The styling calls for a thin bright line round each of the robot's wheel covers. It has no other job, but it has to stay bright through winter spray and car-park scrapes.

The cover is painted plastic and turns with the wheel, at 120 rpm at most. Near its rim it has a flat, ring-shaped seat, from 449 to 464.5 mm in diameter. The cover's middle stands 9 mm further out than this seat, and the trim must stay behind that level, so that a wall touches the cover first. Two go on every robot, so plan for 60 a year.

A painted line would be cheaper, but it would chip and never look like metal. I roll the ring from flat bar of 6063-T6, an alloy that anodises bright, and the oxide layer stands up to salt and spray. Cutting such a ring from plate would waste nearly the whole sheet.

The bar is 5 mm wide and 3 mm thick. Rolled to 454 mm inside and 464 mm outside, it lies wholly on the flat seat, near its outer edge, where the circle looks largest. Its full width is free for bonding, so no screw heads break the line.

At 3 mm high it leaves 6 mm to the level of the cover's middle, less the bond, so a wall meets the cover first. The section is a plain rectangle: it needs no special die and rolls without twisting. At 120 rpm the forces on so light a ring don't matter.

CAD program (OpenSCAD, mm):

```openscad
// Trim ring.

$fn = 360;

RING_R = 230;

TRIM_R = RING_R - 0.5;
TRIM_W = 5;
TRIM_T = 3;

// A plain ring.
module tube(bore, d, z0, z1) {
    translate([0, 0, z0])
        linear_extrude(z1 - z0)
            difference() {
                circle(d = d);
                circle(d = bore);
            }
}

tube(2 * TRIM_R - TRIM_W, 2 * TRIM_R + TRIM_W, 0, TRIM_T);
```
